Forty-six magnets line the inside of a drone motor's bell, and this ring holds them and closes their magnetic circuit, at up to 3,600 rpm in spray. With heights from the motor's underside, the magnets stand at 12 to 33 and have curved backs of 70.47 mm radius; the bell's aluminium top has a shoulder at 38 and a spigot 141.07 mm across down to 35.6, then 140.9 mm down to 30, cut below 33 into a comb with a gap for each magnet; a fixed grille ends at 9.5. Each magnet sends half its width, 3.8 mm, at about 0.9 T to each side, the torque is 22 N m, the motor may be 165 mm across, and 40,000 are needed a year.

The ring is part of the magnetic circuit, so it must be steel. Plain S235 carries the flux well enough. Its wall follows from that: 3.8 mm x 0.9 T over 2 mm is 1.7 T. A thinner wall would saturate, and a thicker one adds mass at the largest radius.

The bore is turned to 141 mm, and 0.008 mm of zinc on its wall brings it to 140.984 mm. That leaves 0.022 mm for adhesive behind the magnets and a 0.086 mm press on the spigot's upper land. The lower land slides in first and carries the bond. Torque loads that bond lightly: 22 N m at 70.5 mm is 312 N, on about 970 mm².

It runs from 10.5 to 38 mm, so it covers the magnets' lower ends by 1.5 mm and clears the grille by 1 mm. A 0.4 mm chamfer at the top of the bore leads it onto the spigot.

It is turned from tube, bore and outside in one chucking for balance, then zinc plated all over and coated against spray. The bore is masked for the coat, since 0.02 mm of it would all but fill the gap for the magnets' adhesive.

The part in OpenSCAD (millimetres):

```openscad
// Flux ring.

$fn = 360;

ROTOR_R = 72.5;
RING_BORE_R = 70.5;
RING_Z = 10.5;
COVER_Z = 38; // underside
LEAD_IN = 0.4;
EDGE = 0.25;

rotate_extrude()
    polygon([
        [RING_BORE_R + EDGE, RING_Z],
        [ROTOR_R - EDGE, RING_Z],
        [ROTOR_R, RING_Z + EDGE],
        [ROTOR_R, COVER_Z - EDGE],
        [ROTOR_R - EDGE, COVER_Z],
        [RING_BORE_R + LEAD_IN, COVER_Z],
        [RING_BORE_R, COVER_Z - LEAD_IN],
        [RING_BORE_R, RING_Z + EDGE]
    ]);
```
